A satellite antenna with a built-in compass has to stand clear of the hub of a spraying drone. This post holds it up. Heights are from the top face of the hub's lower plate.

- The post stands on that face. An M4 screw, set in threadlocker, comes up through the plate and reaches 8 mm into it.
- It passes through an 8.2 mm hole in the upper plate, at 40 to 42 mm.
- The antenna weighs 24 g. Its underside is at 107 mm, and it has a socket 8.1 mm across and 6 mm deep, in which it is glued.

The post must not disturb the compass. It shakes with the rotors and gets wet. 300 a year.

The compass rules out steel, so the mast is 6061 aluminium, anodised against the wet. I use solid 8 mm bar: it fits both the antenna's socket and the hole in the upper plate, and its foot can be tapped directly, with no insert as a tube would need.

Its length is 107 + 6 = 113 mm, to the floor of the socket. The ends are faced square, since the foot's face sets the mast upright, and both are chamfered 0.5 mm to enter the hole and the socket.

The M4 thread is 9.5 mm deep, with the drill going a little further, so the 8 mm of screw pulls tight before it bottoms. The upper plate steadies the mast 40 mm up. Only the upper 65 mm stands free with the light antenna, so one screw is enough. Its threadlocker matters: if the screw shook loose, the mast could turn, and the compass with it.

The part in build123d (millimetres):

```python
"""Antenna mast."""

from build123d import *

ARM_Z = 448
LEAD_IN = 0.5
PITCH = {3: 0.5, 4: 0.7, 5: 0.8, 6: 1}
HUB_GAP = 40
HUB_FLOOR = ARM_Z - HUB_GAP / 2
MAST_D = 8
MAST_THREAD = 9.5
ANTENNA_H = 11
ANTENNA_TOP = 546
ANTENNA_SOCKET = 6
MAST_L = ANTENNA_TOP - ANTENNA_H + ANTENNA_SOCKET - HUB_FLOOR
UP = (Align.CENTER, Align.CENTER, Align.MIN)
DOWN = (Align.CENTER, Align.CENTER, Align.MAX)
FLIP = Rot(180, 0, 0)


def tapped_hole(d, depth):
    """A blind thread down from the current locations, over three pitches of tap drill."""
    Cylinder(d / 2, depth, align=DOWN, mode=Mode.SUBTRACT)
    Cylinder((d - PITCH[d]) / 2, depth + 3 * PITCH[d], align=DOWN, mode=Mode.SUBTRACT)


with BuildPart() as mast:
    Cylinder(MAST_D / 2, MAST_L, align=UP)
    chamfer(mast.edges().filter_by(GeomType.CIRCLE), LEAD_IN)
    with Locations(FLIP):
        tapped_hole(4, MAST_THREAD)

result = mast.part
```
